A motor sealed in a turning plastic drum loses 63 W, and this part must give most of that heat to the air which the drum stirs. The heat arrives through two 8 mm heat pipes, 53 mm apart, one on each side of a fixed 32 mm tube, with 250 mm of free length along them. Everything has to slide in through a 74 mm round opening, and 200 are needed each year.

The bare pipes offer only 2 × π × 8 × 232 mm², about 0.012 m². Thirty thin plates across them give 0.16 m², both faces counted. I stamp them from 1050, which conducts better than the stronger alloys; the load is only their own weight, so 0.2 mm is enough. One plate repeated 6,000 times a year justifies a simple tool.

Each plate is 62 × 68 mm with 26 mm corners. Its largest diameter is about 71 mm, so it passes the opening with 1.5 mm a side. A 34 mm hole clears the tube by 1 mm, and 8.1 mm holes leave room for thermal epoxy on the pipes.

The pitch is 8 mm, wide enough for slowly stirred air to get between the plates. A narrow flange on each side locks every plate to the next, which sets the pitch and makes one stack, 232 mm long, to slide on.

CAD program (CadQuery, mm):

```python
"""Fin stack. Plates on the heat pipes. A flange on each side locks a plate to the next."""

import cadquery as cq

SIDES = (1, -1)  # left, right

PIPE_R = 26.5
PIPE_HOLE_D = 8.1
FIN = (62, 68, 26)
FIN_T = 0.2
FIN_PITCH = 8
FIN_COUNT = 30
FIN_HOLE_D = 34

width, length, corner = FIN
plate = (
    cq.Workplane("XY")
    .box(width, length, FIN_T, centered=(True, True, False))
    .edges("|Z")
    .fillet(corner)
    .faces(">Z")
    .workplane(origin=(0, 0, 0))
    .hole(FIN_HOLE_D)
    .polarArray(PIPE_R, 90, 360, 2)
    .hole(PIPE_HOLE_D)
)
stack = (
    cq.Workplane("XY")
    .pushPoints([(side * (width - FIN_T) / 2, 0) for side in SIDES])
    .box(FIN_T, length - 2 * corner, (FIN_COUNT - 1) * FIN_PITCH, centered=(True, True, False))
)
for k in range(FIN_COUNT):
    stack = stack.union(plate.translate((0, 0, k * FIN_PITCH)))

result = stack
```
